In a mobile robot, 150 of which are built a year, a 4.5 kg battery slides in from the front onto a flat steel floor, and this part guides it and keeps it from moving sideways, with up to 44 N if the robot falls over. The battery is 120 mm wide, 184 long and 130 high, with edges rounded to 4 mm; measured from its middle, with y forward, posts on the floor leave a lane from x = -67 to 67 mm. Behind the battery, a 40 mm wide retaining strap is screwed down through 4.5 mm holes in the floor at (±11, -110) mm, and it can clamp this part too.

The battery needs a low guide on both sides and nothing at the front, which is a channel. I laser-cut it from 1.5 mm S235, bend it twice and zinc plate it.

Inside it is 121 mm wide, so the battery has 0.5 mm on each side. Outside it measures 124 mm and leaves 5 mm to the posts. The sides stand 30 mm high. The bends have an inner radius of 1.5 mm, and the battery's 4 mm edges clear them.

The channel is 164 mm long, 10 mm short of the battery at each end. A tongue 40 mm wide runs on from its base to y = -118, with two 4.5 mm holes at the strap's screws. The strap's foot clamps it there, so the tray needs no screws of its own, and no heads stand up under the battery.

The part in CadQuery (millimetres):

```python
"""Battery tray. The origin is on the ground below the battery's middle, with y forward; the floor's top is at z = 30."""

import cadquery as cq

CLEAR = {2: 2.4, 3: 3.4, 4: 4.5, 5: 5.5, 6: 6.6}
FLOOR_Z = 22
FLOOR_T = 8
FLOOR_TOP = FLOOR_Z + FLOOR_T
BATTERY = (120, 184, 130)
TRAY_T = 1.5
TRAY_H = 30
STRAP_W, STRAP_PITCH, STRAP_FOOT_Y, STRAP_END = 40, 22, -110, 8

STRAP_FEET = [(s * STRAP_PITCH / 2, STRAP_FOOT_Y) for s in (-1, 1)]
TRAY_HALF = (BATTERY[0] + 1 + TRAY_T) / 2
TRAY_L = BATTERY[1] - 20
TONGUE_L = STRAP_END - STRAP_FOOT_Y

# bent sheet; the inner radius is one thickness
inside = (
    cq.Workplane("XY", origin=(0, 0, FLOOR_TOP + TRAY_T))
    .box(2 * TRAY_HALF - TRAY_T, TRAY_L, TRAY_H, centered=(True, True, False))
    .edges("|Y and <Z")
    .fillet(TRAY_T)
)
tray = (
    cq.Workplane("XY", origin=(0, 0, FLOOR_TOP))
    .box(2 * TRAY_HALF + TRAY_T, TRAY_L, TRAY_H, centered=(True, True, False))
    .edges("|Y and <Z")
    .fillet(2 * TRAY_T)
    .cut(inside)
)

# tongue under the strap's foot
tongue = (
    cq.Workplane("XY", origin=(0, -TONGUE_L / 2, FLOOR_TOP))
    .rect(STRAP_W, TONGUE_L)
    .extrude(TRAY_T)
    .edges("|Z")
    .fillet(4)
)
holes = (
    cq.Workplane("XY", origin=(0, 0, FLOOR_TOP))
    .pushPoints(STRAP_FEET)
    .circle(CLEAR[4] / 2)
    .extrude(TRAY_T)
)

result = tray.union(tongue).cut(holes)
```
